- This piece closes the nose opening of a camera quadcopter around the lens and lets cooling air in.
- Datum: x right, y forward, z up from the floor.
- Opening, right half: (10.5, 10), (18.4, 18), (16, 23.1) in x and z. At z 18 the shell's nose lies at y 57 in the middle, 55.4 at x 9 and 51.2 at x 17.6.
- Camera: axis at x 0, z 16.7; a 12 mm square body up to y 50.6, then a 10 mm barrel to y 56.0. This piece is carried by the barrel.
- Shell ribs stand behind it at x ±9.8, up to y 49.2, and prongs before it from y 51.0, up to z 12.3. A tie 1 mm wide joins each pair below, up to z 11.
- Two more prongs stand before it at x ±13.5, above z 21.9, from y 49.9.
- The video board behind gives off 1.8 W.
- Colour: red. Yearly need: 100,000.

Everything here can be pulled along the lens axis, so I make it as one ABS moulding, coloured through.

A 1.1 mm plate sweeps back with the nose, 0.3 mm for each mm to the side, and stays 0.2 to 0.4 mm inside the opening. A ring, 12.3 mm across, surrounds the barrel and ends at y 56.3, so it stands 0.3 mm proud of the barrel and takes a knock first. Its bore is 10.16 mm with a lead-in behind, which leaves room for glue. The ring's outside narrows by 1° both ways from the plate, toward the front before it and toward the back behind it; a single taper over the whole length would be undercut by up to 0.03 mm a side behind the plate. The change follows the plate's sweep and is hidden in its thickness. Only in the gap along the top does it show, as a step of up to 0.1 mm where the mould's halves meet.

Air enters through five slots on each side, 0.44 mm high, between six ribs that stand 0.7 mm proud. A wider gap along the top edge adds to them.

Two notches in the lower edge, 1.45 mm wide and up to z 11.25, clear the ties by about 0.24 mm. The plate can then sit between prongs and ribs, which limit its travel if the glue lets go.

The part in build123d (millimetres):

```python
"""Camera bezel."""

import math
from build123d import *

SEAM = 18  # the shells meet in this plane
WALL = 1.1
DRAFT = 0.6  # degrees, in the notches for the ties
BEZEL_OPENING = [(10.5, 10), (18.4, SEAM), (16, 23.1)]  # x, z
BEZEL_FACE, BEZEL_SWEEP = 53.6, 0.3  # y on the centre line; set back for each mm across
BEZEL_RIBS, BEZEL_RIB_PITCH, BEZEL_RIB_LOW, BEZEL_RIB_RISE = 6, 1.5, 12.9, 0.04
PRONG_X = 9.8  # the two lower prongs before the bezel
PRONG_TIE, PRONG_TIE_ROOM = 11, 0.25  # top of the rib that ties each of them to the rib behind the bezel, and the bezel's room round it
LENS_Z, LENS_D, LENS_RING_D, LENS_RING_FRONT = 16.7, 10, 12.3, 56.3
RIB = 0.95
CAMERA_BACK = 45.5
CAMERA_NECK = 50.6


def slope(degrees):
    return math.tan(math.radians(degrees))


def left_and_right(half):
    """A closed outline from its half at positive x."""
    return half + [(-x, y) for x, y in half[::-1] if x]


def prism(outline, plane, depth, taper=0):
    with BuildPart() as block:
        with BuildSketch(plane):
            with BuildLine():
                Polyline(outline, close=True)
            make_face()
        extrude(amount=abs(depth), dir=plane.z_dir * math.copysign(1, depth), taper=taper)
    return block.part


def rib(at, size, free, root, draft=DRAFT):
    """A drafted rib: size in x and y at the height free, growing toward root."""
    high = abs(root - free)
    grow = high * slope(draft)
    with BuildPart() as wall:
        with Locations(Pos(*at, (free + root) / 2) * Rot(math.copysign(90, free - root), 0, 0)):
            Wedge(size[0] + 2 * grow, high, size[1] + 2 * grow, grow, grow, size[0] + grow, size[1] + grow)
    return wall.part


def bezel_opening(inset=0.0):
    (low_x, low_z), (mid_x, mid_z), (top_x, top_z) = BEZEL_OPENING
    return prism(left_and_right([(low_x - inset / 2, low_z + 2 * inset), (mid_x - 1.5 * inset, mid_z), (top_x - inset / 2, top_z - inset)]), Plane.XZ.offset(-CAMERA_BACK - 1), -16)


def bezel_y(x):
    return BEZEL_FACE - BEZEL_SWEEP * abs(x)


def air_inlets():
    """Slots between the bezel's ribs and a gap along its top lead air over the video board to the floor vents."""
    (low_x, low_z), (mid_x, _), (top_x, top_z) = BEZEL_OPENING
    inner = LENS_RING_D / 2 + 0.6
    with BuildPart() as inlets:
        with BuildSketch(Plane.XZ.offset(-CAMERA_BACK)):
            for k in range(BEZEL_RIBS - 1):
                z = BEZEL_RIB_LOW + (k + 0.5) * BEZEL_RIB_PITCH
                outer = min(low_x + (z - low_z) * (mid_x - low_x) / (SEAM - low_z) - 2.4, top_x - 0.6)
                with Locations(((inner + outer) / 2, z + BEZEL_RIB_RISE * (inner + outer) / 2)):
                    Rectangle(outer - inner, 0.44, rotation=math.degrees(math.atan(BEZEL_RIB_RISE)))
            Polygon((0, top_z - 1.3), (12.4, top_z - 1.1), (12.6, top_z), (0, top_z), align=None)
            mirror(about=Plane.YZ)
        extrude(amount=-12)
    return inlets.part


def lens_ring():
    """It narrows both ways from the middle of the plate, so that each half of the mould draws off it."""
    back = LENS_RING_D / 2 - 0.15  # small enough to end inside the front stretch
    with BuildPart() as ring:
        with BuildSketch(Plane.XZ.offset(-CAMERA_NECK)):
            with Locations((0, LENS_Z)):
                Circle(LENS_RING_D / 2)
        extrude(amount=CAMERA_NECK - LENS_RING_FRONT, taper=1)
        # the front stretch ends in the plate, along its sweep
        add(prism(left_and_right([(x, bezel_y(x) - WALL / 2) for x in (0, 9)]), Plane.XY, 2 * LENS_Z), mode=Mode.SUBTRACT)
        with BuildSketch(Plane.XY.offset(LENS_Z)):  # the back stretch
            Polygon((0, CAMERA_NECK), (back, CAMERA_NECK), (back + (BEZEL_FACE - CAMERA_NECK) * slope(1), BEZEL_FACE), (0, BEZEL_FACE), align=None)
        revolve(axis=Axis((0, 0, LENS_Z), (0, 1, 0)))
    return ring.part


low, top = BEZEL_OPENING[0][1] - 2, BEZEL_OPENING[-1][1] + 1
section = [(BEZEL_FACE - WALL, top), (BEZEL_FACE - WALL, low), (BEZEL_FACE, low)]
for k in range(BEZEL_RIBS):
    z = BEZEL_RIB_LOW + k * BEZEL_RIB_PITCH
    section += [(BEZEL_FACE, z - 0.5), (BEZEL_FACE + 0.7, z - 0.25), (BEZEL_FACE + 0.7, z + 0.25), (BEZEL_FACE, z + 0.5)]
with BuildPart() as bezel:
    with BuildSketch(Plane.YZ):
        Polygon(*section, (BEZEL_FACE, top), align=None)
    extrude(amount=21, dir=(1, -BEZEL_SWEEP, BEZEL_RIB_RISE))
    mirror(about=Plane.YZ)
    add(bezel_opening(0.2), mode=Mode.INTERSECT)
    add(air_inlets(), mode=Mode.SUBTRACT)
    # notches for the prongs' ties
    add([rib((side * PRONG_X, bezel_y(PRONG_X)), (RIB + 2 * PRONG_TIE_ROOM, 4 * WALL), PRONG_TIE + PRONG_TIE_ROOM, low) for side in (1, -1)], mode=Mode.SUBTRACT)
    add(lens_ring())
    seat = LENS_D / 2 + 0.08
    with BuildSketch(Plane.XY.offset(LENS_Z)):  # the lens barrel's seat, behind it a lead-in
        Polygon((0, CAMERA_NECK), (seat + 0.2, CAMERA_NECK), (seat, LENS_RING_FRONT - 2.6), (seat, LENS_RING_FRONT), (0, LENS_RING_FRONT), align=None)
    revolve(axis=Axis((0, 0, LENS_Z), (0, 1, 0)), mode=Mode.SUBTRACT)

result = bezel.part
```
